A gripper needs 12,000 of these jaws a year, two in each, side by side and turned by half a turn, moving 2.1 mm each way along x in a slot with its wall at y -6.6 and its roof at z 11.2 (y from the plane between the jaws, z from the housing's underside). Each rolls on crossed 2 mm rollers at y -6.4, z 3.3 and 8.7, and at y 0, z 6, and is driven by a blade that moves 2.1 up and down about z 6, is 6.8 wide, 5.4 high and 3.1 thick, and carries a 45-degree rib 5.2 x 2.4 out to y -3.2, below a 5 mm rod that is flattened to 2.7 thick up to 5.3 above the blade's middle. A finger is fixed on the centre plane at z -5.5 by an M4 screw and two 2 mm pins, 3.3 across and 2.4 up or down from it, and bends the jaw with up to 3.5 N m at z 0 while both jaws grip, or 6 N m if one meets the work first; a 1 mm plate with an M2.5 screw closes each end.

The jaw is a bar for the guide with a tongue for the finger. I have it metal injection moulded in 16MnCr5, because the slanted slot and the tongue would be slow to cut from solid. The bar is case-hardened and its tracks ground; the tongue stays soft for its thread and pin holes.

The bar is 28.6 mm long, 6 thick and 11 high. The tongue is 12.4 mm wide and passes 0.6 mm under the other jaw, which puts the finger on the centre plane. It hangs from its own bar by a section 6 x 4.7 mm: 3,500 / 22 = 159 MPa, or 273 MPa if this jaw meets the work first.

The recess for the blade is 11.5 mm wide: 6.8 plus 4.2 of travel, with a little to spare. The slot is 2.5 mm wide and 0.2 deeper than the rib, so only its flanks work. Between its floor and the outer tracks 1.5 mm is left. Shallow grooves at both ends keep the plates from turning.

CAD program (CadQuery, mm):

```python
"""Base jaw. The front jaw, whose tongue is on the left; turned half round it is the rear one."""

import math
import cadquery as cq

WIDTH = 32
RIM = 0.25
DRAFT = 0.5                     # degrees, on moulded steel
PITCH = {2: 0.4, 2.5: 0.45, 3: 0.5, 4: 0.7}
DOWEL_D = 2
SLOT_LEAD = 0.4                 # on the top edge of the jaw's back
ROOT_R = 0.5                    # in the corners of hardened pieces
TRACK_Z = 6                     # of the middle track; the outer ones lie above and below it
ROW_OFFSET = 2.7
TRACK_PITCH = 6.4
TRACK_GAP = 0.4
OUTER_ZS = (TRACK_Z - ROW_OFFSET, TRACK_Z + ROW_OFFSET)
JAW_TRACKS = [(-TRACK_PITCH, z) for z in OUTER_ZS]      # y, z
MIDDLE_TRACK = (0, TRACK_Z)
TRACK_LEAD = (0.3, 1.2)         # each flank falls away toward the ends of an outer track: deep, long
RELIEF_W = 0.5                  # grinding relief along each tip
RELIEF_DEPTH = 1.5
ROLLER_D = 2
JAW_L = 28.6
JAW_H = 11
JAW_INNER = TRACK_GAP / 2
JAW_OUTER = TRACK_PITCH - TRACK_GAP / 2
JAW_MID = TRACK_PITCH / 2
PLATE_SEAT = 14                 # each end plate lies in a shallow groove
END_THREAD = 2.5
END_THREAD_DEPTH = 4.8
DIMPLE_D = 1.2                  # above and below each end plate
DIMPLE_ZS = (2.3, 9.7)
TONGUE_T = 4.7
TONGUE_H = 9.8
TONGUE_GAP = 0.6                # under the other jaw
TONGUE_ROOT_R = 0.5
TONGUE_TIP_R = 0.6
FINGER_THREAD = 4               # finger face: M4 between two 2 H7 holes
FINGER_Z = -5.5
PIN_OFFSET = (3.3, 2.4)
PIN_AT = [(way * PIN_OFFSET[0], FINGER_Z + way * PIN_OFFSET[1]) for way in (-1, 1)]
HOOK_ROOM_W = 11.5              # recess for the hook, slanted slot for its rib and notch for the round rod, in the inner face
HOOK_ROOM_FLOOR = 1
HOOK_ROOM_Y = 1.6
HOOK_ROOM_R = 1.6
RAMP_W = 2.5
RAMP_Y = 3.4
RAMP_END = 5.8                  # closed below, open at the top
RAMP_R = 0.6
RAMP_EDGE = 0.15                # clears the root of the rib, where its grinding ends
ROD_ROOM = [(-4.4, 9), (0, 9), (4, 13), (-4.4, 13)]     # x, z
ROD_ROOM_Y = 2.7
JAW_CORING = [(-9.8, 9.2, 5.6, 1.8), (10.3, 9.2, 4.6, 1.8), (9.8, 2.3, 5.6, 2.4)]    # x, z, length, height
JAW_CORING_DEPTH = 3.2
JAW_CORING_R = 0.8
PLATE_T = 1
PLATE_H = 4.8
SEAT_PLAY = 0.2
WEDGE_ANGLE = 45
SMALL_EDGE = 0.15


def tap_drill(thread):
    return round(thread - PITCH[thread], 2)


def drill_depth(thread, depth):
    """A blind thread's core hole runs on by two pitches."""
    return round(depth + 2 * PITCH[thread], 1)


def hole(*steps, lead=SMALL_EDGE, point=False):
    """The room of a stepped hole that goes down from z = 0; each step is (diameter, depth)."""
    outline, top = [(0, 0), (steps[0][0] / 2 + lead, 0)], lead
    for d, depth in steps:
        outline += [(d / 2, -top), (d / 2, -depth)]
        top = depth
    outline.append((0, -top - point * steps[-1][0] / 2 * math.tan(math.radians(20))))
    return cq.Workplane("XZ").polyline(outline).close().revolve()


def tapped(thread, depth):
    return hole((thread, depth), (tap_drill(thread), drill_depth(thread, depth)), point=True)


def countersink(d):
    return cq.Workplane("XZ").polyline([(0, 0), (d / 2, 0), (0, -d / 2)]).close().revolve()


def from_end(room, x, y, z):
    """Lay a hole's room down so that it enters the jaw from the end at x."""
    return room.rotate((0, 0, 0), (0, 1, 0), math.copysign(90, x)).translate((x, y, z))


def tracks(places):
    """The room between two facing V tracks at each (y, z), with the reliefs."""
    vees = cq.Workplane("YZ").pushPoints(places).polygon(4, ROLLER_D * math.sqrt(2)).extrude(WIDTH, both=True)
    reliefs = cq.Workplane("YZ").pushPoints(places).rect(2 * RELIEF_DEPTH, RELIEF_W).extrude(WIDTH, both=True)
    return vees.union(reliefs)


def track_leads(places, end):
    """The funnels at both ends of those tracks, which end at x = +-end."""
    deep, long = TRACK_LEAD
    return (
        cq.Workplane("YZ", origin=(-end, 0, 0))
        .pushPoints(places)
        .polygon(4, (ROLLER_D + 2 * deep) * math.sqrt(2))
        .extrude(2 * long, taper=math.degrees(math.atan(deep / long)))
        .mirror("YZ", union=True)
    )


def inner_pocket(outline, depth, corner_r):
    """The room of a pocket in the front jaw's inner face, with a round foot."""
    return (
        outline.extrude(depth)
        .edges("|Y").fillet(corner_r)
        .faces("<Y").edges().fillet(ROOT_R)
    )


def hook_room():
    """The hook's recess, the rib's slanted slot and the rod's notch in a jaw's inner face."""
    recess = cq.Workplane("XZ", origin=(0, 0, HOOK_ROOM_FLOOR + JAW_H)).rect(HOOK_ROOM_W, 2 * JAW_H)
    angle = math.radians(WEDGE_ANGLE)
    ramp = cq.Plane((0, 0, TRACK_Z), (math.cos(angle), 0, math.sin(angle)), (0, -1, 0))
    slot = cq.Workplane(ramp).center(JAW_L / 2 - RAMP_END, 0).rect(JAW_L, RAMP_W)
    notch = cq.Workplane("XZ").polyline(ROD_ROOM).close()
    # the slot's edges are broken
    mouth = (
        cq.Workplane(ramp)
        .center(JAW_L / 2 - RAMP_END, 0)
        .rect(JAW_L + 2 * RAMP_EDGE, RAMP_W + 2 * RAMP_EDGE)
        .extrude(HOOK_ROOM_Y + 2 * RAMP_EDGE)
        .edges("|Y").fillet(RAMP_R + RAMP_EDGE)
        .faces("<Y").edges().chamfer(2 * RAMP_EDGE)
    )
    return (
        inner_pocket(recess, HOOK_ROOM_Y, HOOK_ROOM_R)
        .union(mouth)
        .union(inner_pocket(slot, RAMP_Y, RAMP_R))
        .union(inner_pocket(notch, ROD_ROOM_Y, RAMP_R))
    )


def core(x, z, length, height):
    return (
        cq.Workplane("XZ", origin=(x, -JAW_INNER, z))
        .placeSketch(cq.Sketch().rect(length, height).vertices().fillet(JAW_CORING_R))
        .extrude(JAW_CORING_DEPTH, taper=2 * DRAFT)
        .faces("<Y").edges().fillet(ROOT_R)
    )


def jaw_blank():
    """A jaw's moulded outside: a bar, and a tongue as wide as both jaws that is drafted away from the bar's middle."""
    slope = math.tan(math.radians(DRAFT))
    outer, inner = (JAW_OUTER - JAW_MID) * slope, (JAW_OUTER + JAW_MID) * slope
    bar = (
        cq.Workplane("XY", origin=(0, -JAW_MID, 0))
        .box(JAW_L, JAW_OUTER - JAW_INNER, JAW_H, centered=(True, True, False))
        .edges(">Z and <Y").chamfer(SLOT_LEAD)
    )
    tongue = (
        cq.Workplane("YZ", origin=(-PLATE_SEAT, 0, 0))
        .polyline([(-JAW_OUTER, 0), (-JAW_OUTER, outer - TONGUE_H), (-JAW_MID, -TONGUE_H), (JAW_OUTER, inner - TONGUE_H),
                   (JAW_OUTER, -TONGUE_GAP - inner), (-JAW_INNER, -TONGUE_GAP), (-JAW_INNER, 0)])
        .close()
        .extrude(TONGUE_T)
    )
    tongue_corners = (
        cq.Workplane("XY", origin=(TONGUE_T / 2 - PLATE_SEAT, 0, -TONGUE_GAP))
        .rarray(TONGUE_T, 2 * JAW_OUTER, 2, 2)
        .polygon(4, 2 * RIM)
        .extrude(-TONGUE_H)
    )
    blank = (
        bar.union(tongue)
        .edges(cq.selectors.NearestToPointSelector((TONGUE_T - PLATE_SEAT, -JAW_MID, 0))).fillet(TONGUE_ROOT_R)
        .edges().filter(lambda e: e.Center().z < 1 - TONGUE_H and abs(e.tangentAt(0.5).y) > 0.9).fillet(TONGUE_TIP_R)
        .cut(tongue_corners)
    )
    for x, z, length, height in JAW_CORING:
        blank = blank.cut(core(x, z, length, height))
    # grooves that seat the end plates
    grooves = (
        cq.Workplane("XY", origin=(0, -JAW_MID, TRACK_Z))
        .rarray(2 * PLATE_SEAT + PLATE_T, 1, 2, 1)
        .box(PLATE_T, TRACK_PITCH, PLATE_H + SEAT_PLAY)
    )
    return blank.cut(grooves)


jaw = (
    jaw_blank()
    .cut(tracks([*JAW_TRACKS, MIDDLE_TRACK]))
    .cut(track_leads(JAW_TRACKS, JAW_L / 2))
    .cut(hook_room())
)
for way in (-1, 1):
    # threads of the end screws
    jaw = jaw.cut(from_end(tapped(END_THREAD, END_THREAD_DEPTH), way * PLATE_SEAT, -JAW_MID, TRACK_Z))
    for z in DIMPLE_ZS:
        jaw = jaw.cut(from_end(countersink(DIMPLE_D), way * JAW_L / 2, -JAW_MID, z))
# finger face
jaw = jaw.cut(from_end(hole((FINGER_THREAD, TONGUE_T)), -PLATE_SEAT, 0, FINGER_Z))
for y, z in PIN_AT:
    jaw = jaw.cut(from_end(hole((DOWEL_D, TONGUE_T)), -PLATE_SEAT, y, z))

result = jaw
```
